Inside a toy drone the circuit board sits right above a soft lithium pouch cell. Soldered pins and power parts point down at the foil, and a hard fall could drive them together.

- Put a barrier on the pouch's upper face, which is 17 mm wide and 21.5 mm long, with rounded long edges.
- The board's underside is 2.2 mm above that face. Parts on the board and the swelling of the cell share this gap, so take no more than 0.3 mm of it.
- The taped electronics at the pouch's front end have cover of their own.
- It has to stay in place without clips, and go on by hand before the cell is fitted. Quantity: 200,000 a year.

The gap rules out foam or a moulded tray. Self-adhesive PET film, 0.2 mm thick, is tough for its thickness, insulates, and leaves 2.0 mm below the board.

The film is 17 x 21 mm: the pouch's full width, so the rounded shoulders are covered too, and 0.25 mm short of each end, so that it can be placed by eye without overlapping the taped electronics.

It is cut on a steel-rule die. The corners have a 1 mm radius, since a sharp corner of film lifts first and could scratch the foil.

CAD program (OpenSCAD, mm):

```openscad
// Insulator.

$fn = 96;

film_w = 17;
film_l = 21;
film_t = 0.2;
die_cut_r = 1;

module rounded_rectangle(w, l, r) {
    offset(r = r)
        square([w - 2 * r, l - 2 * r], center = true);
}

linear_extrude(height = film_t)
    rounded_rectangle(film_w, film_l, die_cut_r);
```
